- Role: the lowest part of a robot's link. It holds a guide carriage and slides over step edges.
- Datum: x along the link, z up from its centre line.
- Carriage: 20 mm wide, underside at z = −37.1, centred on x = 38.5, M3 threads at ±8 × ±7.5.
- Rail and plate above it: rail 9 mm wide, lowest face at z = −33.6; plate 32 mm wide from z = −27.6 up. They move 45 mm along x.
- Gear case: underside at z = −30, M2.5 threads at x = −17, y = ±19.6.
- Side plates: faces at y = ±23, M2.5 screws at x = −4.5 and 13, z = −34.
- Floor: 52 mm below the centre line; keep at least 10 mm clear.
- Carriage load: 16 N m about y at peak.
- Indoor carpet and vinyl.
- Build quantity: seven a year.

Between carriage and floor there is room for only a thin seat, so the stiffness has to come from beside the carriage.

The tray is milled from 6061-T6, 89.3 × 46 × 10.6 mm. The seat is 3.5 mm thick, which leaves 11.4 mm to the floor. A rib 2.45 mm wide stands 7.1 mm high on each side of the carriage and runs back to a solid block against the side plate, from x = 9 to 19. At the first carriage screws the seat and the ribs alone have about 800 mm⁴: 16,000 × 6.8 / 800 = 136 MPa, half of the alloy's yield.

The carriage's screws are countersunk from below, so that no head catches on a step. The two screws to the gear case sit in counterbores for the same reason. The tray's own lower edges at its two ends, x = −24.5 and 64.8, would catch too if they were square, so each has a chamfer of 1 mm. It leaves 0.5 mm of the 1.5 mm floor at the very edge. Elsewhere the floor is 1.5 mm thick, as it only closes the link. The ribs stand 20.1 mm apart and guide the carriage into line.

The model, in CadQuery:

```python
"""Rail tray."""

import cadquery as cq

STROKE = 45
OVERTRAVEL = 0.5  # from each working limit to its rubber buffer
PITCH_OF = {2: 0.4, 2.5: 0.45, 3: 0.5, 4: 0.7, 8: 2}
CLEAR = {2: 2.2, 2.5: 2.7, 3: 3.4}
SINK = {2.5: 5.6, 3: 6.8}  # countersinks for ISO 10642
CUTTER_R = 3.2  # inside corners of milled pockets
BOTH = (-1, 1)


class Area:
    """A rectangle with rounded corners."""

    def __init__(self, x0, x1, y0, y1, r=CUTTER_R):
        self.x0, self.x1, self.y0, self.y1, self.r = x0, x1, y0, y1, r


JOINT_DEPTH, JOINT_HORN_OUT = 44, 2.6  # Dynamixel X540 envelope
HORN_FACE = JOINT_DEPTH / 2 + JOINT_HORN_OUT
SERVO_FACE = -2
THRUST_W = 7
THRUST_AT = -6.5
THRUST_END = THRUST_AT + THRUST_W
BEARING_W = 4
NUT_L = 10
BUFFER_T = 1
NEAR_WALL = THRUST_END + 1.5
NUT_AT = NEAR_WALL + BUFFER_T + OVERTRAVEL + NUT_L / 2
FAR_WALL = 2 * NUT_AT - NEAR_WALL + STROKE
RAIL_AT = 16  # with the slide run in
CARRIAGE_BLOCK = 29.9
CARRIAGE_W = 20
CARRIAGE_H = 10
CARRIAGE_AT = RAIL_AT + STROKE / 2
CARRIAGE_SPOTS = [(s * 8, t * 7.5) for s in BOTH for t in BOTH]
GROOVE_H, GROOVE_PLAY = 0.5, 0.05  # grooves set rail and carriage parallel to the screw, well within the float of the nut
CARRIAGE_GROOVE_HALF = CARRIAGE_W / 2 + GROOVE_PLAY
SEAT_T = 3.5
GUIDE_T = 4
COVER_T = 0.8
BOX_HALF = 23
BOX_END = FAR_WALL + BEARING_W
BOX_CORNER = 1.5
BOX_ROUND = 2  # plates that lie on a cover keep this far from its fold
BOX_SKIN = 1.5
REAR_OUTER = 53.5
TIE_SPOTS = (4.5, 13)  # where strap, cradle and side plates are screwed on
CAP_T = COVER_T
HOUSING_HALF = BOX_HALF - COVER_T - 0.1
BEYOND = HOUSING_HALF + 7  # where a pocket that is open to the side ends
RIB_END = 51


def across(x0, x1):
    return Area(x0, x1, -BEYOND, BEYOND, 5.5)


def beside(x0, x1, inner, outer):
    """The same pocket on either side."""
    return [Area(x0, x1, *sorted((s * inner, s * outer))) for s in BOTH]


CASE_FLOOR = SERVO_FACE - 5
REAR_FOOT = -30
FORK_HALF = 16
HORN_SEAT_DEPTH = 1  # centres the horn in the fork's lower tine
FORK_LOW = HORN_SEAT_DEPTH - HORN_FACE
LEG = FORK_HALF + 0.6
LEG_MID = 19.6
FOOT_SPOT = -17
CASE_SIDE_SPOTS = [((CASE_FLOOR + SERVO_FACE) / 2, z) for z in (11, -12)]
TRAY_BED = FORK_LOW - GUIDE_T + GROOVE_H - CARRIAGE_H
TRAY_BOTTOM = TRAY_BED - SEAT_T
TRAY = Area(FOOT_SPOT - 7.5, BOX_END + CAP_T, -BOX_HALF, BOX_HALF, BOX_CORNER)
SIDE_PLATE = Area(-10, 19, TRAY_BOTTOM, REAR_OUTER - BOX_ROUND, 2)
TRAY_LIP, TRAY_SKIN = TRAY_BOTTOM + 6, TRAY_BOTTOM + BOX_SKIN
TRAY_CHAMFER = 1  # under both ends, which would catch on a step if they were square
TRAY_RIB, TRAY_ROOT = 12.5, 9  # a rib on each side of the carriage carries its moment back to a block between the side plates
TRAY_WAY = Area(TRAY.x0 - 7, TRAY.x1 + 7, -CARRIAGE_GROOVE_HALF, CARRIAGE_GROOVE_HALF, 5.5)
TRAY_POCKETS = [(TRAY_WAY, TRAY_BED), (Area(TRAY_WAY.x0, TRAY_ROOT, -LEG, LEG), TRAY_SKIN), (across(RIB_END, TRAY_WAY.x1), TRAY_LIP),
                (Area(CARRIAGE_AT + CARRIAGE_BLOCK / 2, TRAY_WAY.x1, BOX_SKIN - BOX_HALF, BOX_HALF - BOX_SKIN), TRAY_SKIN),
                *[(area, floor) for outer, floor in ((BEYOND, TRAY_LIP), (BOX_HALF - BOX_SKIN, TRAY_SKIN)) for area in beside(SIDE_PLATE.x1, TRAY_WAY.x1, TRAY_RIB, outer)]]
TRAY_SIDE_SPOTS = [(x, -34) for x in (CASE_SIDE_SPOTS[0][0], TIE_SPOTS[1])]
TRAY_SIDE_DEPTH = 4.5  # of the blind threads
TRAY_FOOT_SPOTS = [(FOOT_SPOT, s * LEG_MID) for s in BOTH]
TRAY_SEAT_SPOTS = [(CARRIAGE_AT + x, y) for x, y in CARRIAGE_SPOTS]


def block(a, floor):
    """A block with rounded corners, from the floor up to the top of the tray."""
    return (
        cq.Workplane("XY", origin=((a.x0 + a.x1) / 2, (a.y0 + a.y1) / 2, floor))
        .rect(a.x1 - a.x0, a.y1 - a.y0)
        .extrude(REAR_FOOT - floor)
        .edges("|Z")
        .fillet(a.r)
    )


tray = block(TRAY, TRAY_BOTTOM)

# the chamfers under its ends; the cutters reach past the faces
for end, inward in ((TRAY.x0, TRAY_CHAMFER), (TRAY.x1, -TRAY_CHAMFER)):
    tray = tray.cut(
        cq.Workplane("XZ")
        .polyline([
            (end - inward, TRAY_BOTTOM - TRAY_CHAMFER),
            (end + 2 * inward, TRAY_BOTTOM - TRAY_CHAMFER),
            (end - inward, TRAY_BOTTOM + 2 * TRAY_CHAMFER),
        ])
        .close()
        .extrude(BEYOND, both=True)
    )

for area, floor in TRAY_POCKETS:
    tray = tray.cut(block(area, floor))

# screw holes from below
underside = cq.Workplane(cq.Plane(origin=(0, 0, TRAY_BOTTOM), xDir=(1, 0, 0), normal=(0, 0, -1)))
tray = (
    tray.copyWorkplane(underside)
    .pushPoints(TRAY_SEAT_SPOTS)
    .cskHole(CLEAR[3], SINK[3], 90)  # flush, so that the underside slides over a step
    .copyWorkplane(underside)
    .pushPoints(TRAY_FOOT_SPOTS)
    .cboreHole(CLEAR[2.5], 5, 4.6)
)

# threads for the side plates: one through the leg, one blind with its core drilled deeper
side = cq.Workplane("XZ", origin=(0, -BOX_HALF, 0))
for spot, d, depth in (
    (TRAY_SIDE_SPOTS[0], 2.5, BOX_HALF - LEG),
    (TRAY_SIDE_SPOTS[1], 2.5, TRAY_SIDE_DEPTH),
    (TRAY_SIDE_SPOTS[1], 2.5 - PITCH_OF[2.5], TRAY_SIDE_DEPTH + 4 * PITCH_OF[2.5]),
):
    thread = side.pushPoints([spot]).circle(d / 2).extrude(-depth, combine=False)
    tray = tray.cut(thread).cut(thread.mirror("XZ"))

result = tray
```
